A vertical tube furnace is stacked from 24 fibre zones, each turned a quarter further than the one below. This layer lies on each zone's ring.
- Zone pitch is 25.4 mm. The rings are 351 mm outside and 23 mm high, ± 0.2 mm. Their errors must not add up over the stack.
- In each ring's 111 mm seat stands a coil former, 109 mm across, whose top is 1.5 mm above the ring.
- The coil's tails and two 3 mm rods leave by a 50 mm bay, centred 41 mm from the axis, and a 6 mm slit from there to the rim. The upper rod stands 1.1 mm above the ring.
- Four 12 mm tie rods run 174 mm from the axis, at 37°, 143°, 233° and 307°. The layer must go down them at any quarter turn.
- Up to 1,200 °C at the bore, in air.
- 288 a year.

If all 24 rings were 0.2 mm out the same way, the top of the stack would be 4.8 mm out. So this layer has to give. I use soft ceramic fibre paper, 3 mm thick, which is squeezed to the 2.4 mm that a ring leaves in its pitch. The stack is closed to 24 pitches, and its papers share the squeeze alike. With every ring low the gap is 2.6 mm and the paper is still pressed; with every ring high it is 2.2 mm.

The paper's inner edge gets nearly as hot as the bore. At 1,200 °C the common 1,260 °C grade shrinks in steady use, so it must be the 1,400 °C grade.

The laser cuts it, so 288 a year need no die.

The 111 mm opening, the bay and the slit repeat those of the ring, because the former and the upper rod both stand higher than the ring's face. The slit runs out through the rim.

The tie rods are not evenly spaced, so four notches would fit in one position only. Eight notches of 13 mm, 8° to either side of each diagonal, fit at every quarter turn with 0.5 mm round the rod.

CAD program (CadQuery, mm):

```python
"""Zone gasket, drawn 2.4 thick as it lies squeezed; cut it from paper 3 thick. z = 0 is the middle of the zone's pitch, 10.3 under the ring's top face."""

import math

import cadquery as cq

ZONE = 25.4
BACKING_D = 351
RING_H = 23
RING_TOP = RING_H - ZONE / 2  # on each zone a soft gasket of 3 is squeezed by a fifth; it takes up its rings' error and shrinkage, so that these don't add up
RING_SEAT = 111
RING_BAY = 50
RING_BAY_X = 41
RING_SLIT = 6
ROD_R = 174
ROD_ASIDE = 8
ROD_NOTCH = 13  # keys rings, gaskets and discs to the tie rods
RAIL_HANDS = {45: 1, 135: -1, 225: -1, 315: 1}  # the angles of the four diagonals; the signs are not used here
BOTH = (-1, 1)


def rod_notches(z0, z1):
    """Four pairs of notches, so that a layer goes down the tie rods only at whole quarter turns."""
    angles = [math.radians(a + s * ROD_ASIDE) for a in RAIL_HANDS for s in BOTH]
    return (
        cq.Workplane("XY", origin=(0, 0, z0))
        .pushPoints([(ROD_R * math.cos(a), ROD_R * math.sin(a)) for a in angles])
        .circle(ROD_NOTCH / 2)
        .extrude(z1 - z0)
    )


gasket = (
    cq.Workplane("XY", origin=(0, 0, RING_TOP))
    .circle(BACKING_D / 2)
    .circle(RING_SEAT / 2)
    .extrude(ZONE - RING_H)
    .moveTo(RING_BAY_X, 0)
    .circle(RING_BAY / 2)
    .cutThruAll()
    .moveTo(RING_BAY_X + BACKING_D / 2, 0)
    .rect(BACKING_D, RING_SLIT)
    .cutThruAll()
    .cut(rod_notches(RING_TOP, ZONE / 2))
)

result = gasket
```
